- Front wheel of a tracked pool robot: takes the motor's torque, drives the track and passes torque to a roller.
- Depths run outward from the robot's centre plane, in mm.
- Track: depth 140 to 174, inner face at radius 76.5, 71 teeth per turn. The teeth are 3 high and 3.4 wide at the root, with a 3.6 gap at depth 162 for side guidance.
- Motor pinion and idler: 16 teeth, module 1.5, 20 degrees, 48 from the axis, depth 138.4 to 148.4. The pinion's bush ends at 138.
- Fixed 12 mm axle between stops at 146.6 and 169.4. Two bushes, 14 outside, with 1 mm flanges.
- Cover: four hooks, 12 wide, at radius 60, catch on a face at depth 154.
- 2.4 N m, 3.9 peak, 22.5 rpm; water and sand.
- 120,000 a year.

Making gear and wheel in one piece removes a joint that would carry the full torque. Acetal runs well against the gears in water, and injection moulding forms both sets of teeth.

The hub gear needs 48 teeth for the 48 mm centre distance, a 3:1 reduction. It starts at depth 139, 1 mm clear of the bush, and overlaps the pinion by 9.4 mm. The peak load is 3.9 / 0.036 = 108 N, or 108 / (1.5 × 9.4 × 0.41) = 19 MPa in its teeth.

The rim has 71 grooves and, at depth 162, a plain 3 mm land that runs in the track's gap. The mould parts there, so the grooves draft both ways.

A 3.5 mm web starts at depth 154, where the cover's hooks catch after passing flared slots. Four windows let water and sand through. The hub runs from 148 to 168, which leaves 0.8 mm of end play with both flanges.

The part in FreeCAD (millimetres):

```python
"""Drive wheel."""

import math

import FreeCAD as App
import Part
from FreeCAD import Vector

BAND_IN = 76.5
COG_ROOT, COG_TIP, COG_H = 3.4, 2.2, 3
RIM_TEETH = 71  # in the middle of the band, the wheel has the pitch of the unstretched track
LAND_W = 162
LAND = 3
RIM_W, RIM_WIDTH, RIM_IN = 141, 33, 71
WEB_W, WEB = 154, 3.5
HUB_W, HUB_L, HUB_D = 148, 20, 20
WINDOW_R, WINDOW_ANGLE = (43, 53), 44  # inside the ring of the cover's hooks, which enter only their slots
COVER_W = RIM_W + RIM_WIDTH
HOOKS = 4
HOOK_R = 60
HOOK_WIDTH = 12
SLOT_FLARE = 1.5
AXLE_D = 12


def polar(centre, r, angle):
    return centre[0] + r * math.cos(math.radians(angle)), centre[1] + r * math.sin(math.radians(angle))


MODULE = 1.5
HUB_TEETH = 48
BACKLASH = 0.3
GEAR_W = 138.4
HUB_GEAR_W = 139  # 1 clear of the flange of the pinion's bush, and 0.6 with the wheel pushed in
HUB_GEAR_TURN = 180 / HUB_TEETH  # a tooth gap lies in line with each hook's slot
DRAFT = math.tan(math.radians(0.7))
SIDES = (-1, 1)


def outline(corners, z=0):
    """A wire at height z round convex counter-clockwise corners (x, y, radius)."""
    points, edges, ends = [Vector(c[0], c[1], z) for c in corners], [], []
    for k, (x, y, r) in enumerate(corners):
        tip = points[k]
        a = (tip - points[k - 1]).normalize()
        b = (points[(k + 1) % len(points)] - tip).normalize()
        turn = math.atan2(a.cross(b).z, a.dot(b))
        reach = r * math.tan(turn / 2)
        middle = tip + (b - a).normalize() * (r * (1 / math.cos(turn / 2) - 1))
        ends.append((tip - a * reach, middle, tip + b * reach))
    for k, (start, middle, end) in enumerate(ends):
        edges.append(Part.Arc(start, middle, end).toShape())
        edges.append(Part.makeLine(end, ends[(k + 1) % len(ends)][0]))
    return Part.Wire(edges)


def prism(points, direction):
    """A polygon, extruded."""
    return Part.Face(Part.makePolygon(points + points[:1])).extrude(direction)


def around(shape, angles):
    """Copies of the shape, turned about the wheel's axis."""
    return [shape.rotated(Vector(0, 0, 0), Vector(0, 0, 1), angle) for angle in angles]


def cone(r0, r1, z0, z1):
    """A cone of radius r0 at z0 and r1 at z1."""
    return Part.makeCone(r0, r1, abs(z1 - z0), Vector(0, 0, z0), Vector(0, 0, 1 if z1 > z0 else -1))


def post(d, z0, z1):
    """A round boss or core pin that is d across at z1 and widens toward z0."""
    return cone(d / 2 + DRAFT * abs(z1 - z0), d / 2, z0, z1)


def cored(d, z0, z1, lead=0.3):
    """The hole that a tapered core pin leaves: d across at half its depth, with a lead-in at z0."""
    taper, way = 0.8 * DRAFT * abs(z1 - z0) / 2, 1 if z1 > z0 else -1
    z = z0 + way * lead
    return cone(d / 2 + taper + lead, d / 2 + taper, z0, z).fuse(cone(d / 2 + taper, d / 2 - taper, z, z1))


def gear_wire(teeth, z, shrink=0):
    """Involute teeth of 20 degrees, one of them on +x; shrink takes the draft off every face."""
    pitch = MODULE * teeth / 2
    base, tip, root = pitch * math.cos(math.radians(20)), pitch + MODULE - shrink, pitch - 1.25 * MODULE - shrink

    def involute(r):
        return math.tan(math.acos(base / r)) - math.acos(base / r)

    def half(r):
        width = math.pi * MODULE / 2 - BACKLASH / 2 - 2 * shrink
        return math.degrees(width / (2 * pitch) + involute(pitch) - involute(r))

    edges = []
    for k in range(teeth):
        def at(r, angle):
            return Vector(*polar((0, 0), r, 360 * k / teeth + angle), z)

        up, down = [[at(r, way * half(r)) for r in (root, pitch, tip)] for way in SIDES]
        edges += [
            Part.Arc(*up).toShape(),
            Part.makeLine(up[2], down[2]),
            Part.Arc(*down[::-1]).toShape(),
            Part.makeLine(down[0], at(root, 360 / teeth - half(root))),
        ]
    return Part.Wire(edges)


def gear(teeth, z0, z1):
    """A gear that has its full size at z0 and draft toward z1."""
    return Part.makeLoft([gear_wire(teeth, z0), gear_wire(teeth, z1, 0.8 * DRAFT * abs(z1 - z0))], True, True)


def rim_wire(z, shrink):
    """The grooves that take the track's inner teeth, one of them on +x."""
    top, low = BAND_IN - shrink, BAND_IN - COG_H - 0.3 - shrink
    steps = [(top, -COG_ROOT / 2 - 0.3), (low, -COG_TIP / 2 - 0.2), (low, COG_TIP / 2 + 0.2), (top, COG_ROOT / 2 + 0.3)]
    points = []
    for k in range(RIM_TEETH):
        for r, v in steps:
            angle = 360 * k / RIM_TEETH + math.degrees((v + shrink * v / abs(v)) / r)
            points.append(Vector(*polar((0, 0), r, angle), z))
    return Part.makePolygon(points + points[:1])


driven = True

inner, outer, hub_end = WEB_W, WEB_W + WEB, HUB_W + HUB_L

rims = [
    Part.makeLoft([rim_wire(LAND_W, 0.02), rim_wire(edge, 0.02 + 0.9 * DRAFT * abs(edge - LAND_W))], True, True)
    for edge in (RIM_W, COVER_W)
]
land = Part.makeCylinder(BAND_IN, LAND, Vector(0, 0, LAND_W - LAND / 2))
part = land.multiFuse(rims)
part = part.cut([post(2 * RIM_IN - 0.4, RIM_W - 1, inner), post(2 * RIM_IN - 0.8, COVER_W + 1, outer)])

added = [post(HUB_D, inner + 1, HUB_W), post(HUB_D, outer - 1, hub_end)]
side = [(9, outer - 1), (RIM_IN + 0.5, outer - 1), (RIM_IN + 0.5, outer + 7), (9, hub_end - 1.5)]
top = 1 - DRAFT * (180 - (outer - 1))
section = [(-1, outer - 1), (1, outer - 1), (top, 180), (-top, 180)]
rib = prism([Vector(x, -2, z) for x, z in side], Vector(0, 4, 0)).common(
    prism([Vector(0, y, z) for y, z in section], Vector(100, 0, 0))
)
added += around(rib, [360 / HOOKS * k + e * 17 for k in range(HOOKS) for e in SIDES])
if driven:
    hub_gear = gear(HUB_TEETH, inner, HUB_GEAR_W).rotated(Vector(0, 0, 0), Vector(0, 0, 1), HUB_GEAR_TURN)
    added.append(hub_gear.cut(post(MODULE * HUB_TEETH - 9, GEAR_W - 1, inner + 1)))
part = part.multiFuse(added).removeSplitter()

a, (r0, r1) = WINDOW_ANGLE / 2, WINDOW_R
corners = [
    (*polar((0, 0), r0, -a), 3),
    (*polar((0, 0), r1, -a), 3),
    (r1 + 2, 0, 40),
    (*polar((0, 0), r1, a), 3),
    (*polar((0, 0), r0, a), 3),
]
window = Part.Face(outline(corners, inner - 0.1)).extrude(Vector(0, 0, WEB + 0.2))
part = part.cut(around(window, [360 / HOOKS * (k + 0.5) for k in range(HOOKS)]))

# flared slots for the cover's hooks
half, waist = HOOK_WIDTH / 2 + 0.1, inner + WEB / 2
slot = [(half, inner - 0.1), (half, waist), (half + SLOT_FLARE, outer + 0.1)]
slot += [(-y, z) for y, z in slot[::-1]]
hook_slot = prism([Vector(HOOK_R - 4.3, y, z) for y, z in slot], Vector(4.4, 0, 0))
part = part.cut(around(hook_slot, [360 / HOOKS * k for k in range(HOOKS)]))

part = part.cut([cored(AXLE_D + 2 - 0.05, end, HUB_W + HUB_L / 2, lead=0.4) for end in (HUB_W, hub_end)])

result = part
Part.show(result)
```
